- Closes the rear and top of the battery bay between two housings of a driverless truck. It comes off whenever the battery is changed, and one fitter should manage it.
- Datum: floor and truck's centre line; left is positive.
- Housings: rear faces in one plane, roofs at 1,520 mm. A 40 mm post stands inside each, centred at −533 and +568 mm.
- In each post's line, two M6 screws already hold the housing's skin, at heights of 817 and 1,447 mm. Their heads are 10 mm across and 6 mm high. Further M6 threads are at 852 and 1,412 mm.
- Lower edge: above 757 mm, where another cover ends.
- On the roofs, a tower's foot begins at −554 mm, and a cabinet's foot 300 mm ahead of the rear faces.
- The battery warms up and needs air.
- Hand holes take a bought push-in rubber trim, made for 120 × 36 mm, that covers their edges.
- 150 a year.

One person has to hold this sheet and drive screws at the same time. So it hangs by itself first: four 12 mm holes slip over the screw heads that already stand out of the housings. Then four M6 screws go in beside them, through 7.5 mm holes that forgive a welded frame's scatter. On the 10 mm heads, 12 mm holes let the sheet drop (12 − 10) / 2 = 1 mm, and the M6 screws have only (7.5 − 6) / 2 = 0.75 mm of play. With the 12 mm holes level with the heads, the screws would miss by 0.25 mm, and the fitter would have to lift the sheet again. So these four holes sit 1 mm lower than the heads, at 816 and 1,446 mm, and the sheet hangs with its screw holes in line with the threads.

It is 2 mm DC01 with one fold: 766 mm down the rear and 287 mm forward over the roofs. At 1,141 mm wide it covers both posts and stops 1 mm short of the tower's foot. That comes to (766 + 287) × 1,141 × 2 × 7.85 × 10⁻⁶ = 18.9 kg before the holes. In 3 mm it would be 28 kg, too much for one fitter.

Two hand holes of 120 × 36 mm near the top give a grip. Fifteen slots of 140 × 8 mm let air in and out. The top lies 4 mm above the roofs, so it doesn't scrape their paint.

CAD program (build123d, mm):

```python
"""Battery cover. X runs forward from the housings' front, Y to the left from the truck's centre line, Z up from the floor."""

import math
from build123d import *

LEFT, RIGHT = 1, -1
SIDES = (LEFT, RIGHT)
CUT = Mode.SUBTRACT
WAIST = 757
ROOF_TOP = 1520
SHEET_T = 3
COVER_HOLE = 7.5
REAR_X = -692  # inner face of the housings' rear skin
HOOD_INNER = {LEFT: 545, RIGHT: 510}
HOOD_FOOT = WAIST + 3
HINGE_PITCH = 35
POST = 40
POST_END_Z = (60, 690)
POST_LAP_Z = (POST_END_Z[0] + HINGE_PITCH, POST_END_Z[1] - HINGE_PITCH)
LIGHT_T = 2
GRIP_AT, GRIP = (330, 1420), (120, 36)
HANG_DROP = 1  # 12 mm holes hang so far down on 10 mm screw heads


def contour(*corners, mode=Mode.ADD):
    """A closed outline in the sketch at hand; a corner's third number rounds it."""
    runs = []
    for k, corner in enumerate(corners):
        here, before, after = (Vector(c[0], c[1]) for c in (corner, corners[k - 1], corners[(k + 1) % len(corners)]))
        if len(corner) < 3:
            runs.append([here])
            continue
        a, b, r = (before - here).normalized(), (after - here).normalized(), corner[2]
        half = math.radians(a.get_angle(b)) / 2
        runs.append([here + a * (r / math.tan(half)), here + (a + b).normalized() * (r / math.sin(half) - r), here + b * (r / math.tan(half))])
    edges = []
    for run, following in zip(runs, runs[1:] + runs[:1]):
        if len(run) == 3:
            edges.append(Edge.make_three_point_arc(*run))
        if (following[0] - run[-1]).length > 1e-6:
            edges.append(Edge.make_line(run[-1], following[0]))
    add(Face(Wire(edges)), mode=mode)


def rounds(d, points, mode=CUT):
    with Locations(*points):
        Circle(d / 2, mode=mode)


def bent(line, t, r):
    """The section of a folded sheet: thickness t on the right of line, inside radius r."""
    line = [Vector(*p) for p in line]
    ways = [(b - a).normalized() for a, b in zip(line, line[1:])]
    right = [Vector(w.Y, -w.X) for w in ways]
    near, far = [(line[0].X, line[0].Y)], [tuple(line[0] + right[0] * t)[:2]]
    for k in range(1, len(ways)):
        turns_left = ways[k - 1].cross(ways[k]).Z > 0
        out = line[k] + (right[k - 1] + right[k]) * (t / (1 + right[k - 1].dot(right[k])))
        near.append((line[k].X, line[k].Y, r if turns_left else r + t))
        far.append((out.X, out.Y, r + t if turns_left else r))
    contour(*near, (line[-1].X, line[-1].Y), tuple(line[-1] + right[-1] * t)[:2], *far[::-1])


def louvres(centres, length=90, width=8):
    with Locations(*centres):
        SlotOverall(length, width)


def inner_post_y(s):
    return HOOD_INNER[s] + SHEET_T + POST / 2


x, (grip_y, grip_z) = REAR_X - SHEET_T, GRIP_AT
with BuildPart() as p:
    with BuildSketch(Plane.XZ.offset(inner_post_y(RIGHT) + POST / 2)):
        bent([(-410, ROOF_TOP + 4), (x, ROOF_TOP + 4), (x, HOOD_FOOT)], LIGHT_T, SHEET_T)
    extrude(amount=-(inner_post_y(LEFT) + inner_post_y(RIGHT) + POST))
    with BuildSketch(Plane.YZ.offset(x)):
        rounds(12, [(s * inner_post_y(s), WAIST + z - HANG_DROP) for s in SIDES for z in POST_END_Z], Mode.ADD)
        rounds(COVER_HOLE, [(s * inner_post_y(s), WAIST + z) for s in SIDES for z in POST_LAP_Z], Mode.ADD)
        louvres([(y, 1180 + 20 * k) for y in (-300, 0, 300) for k in range(5)], 140)
        louvres([(s * grip_y, grip_z) for s in SIDES], *GRIP)
    extrude(amount=-LIGHT_T, mode=CUT)

result = p.part
```
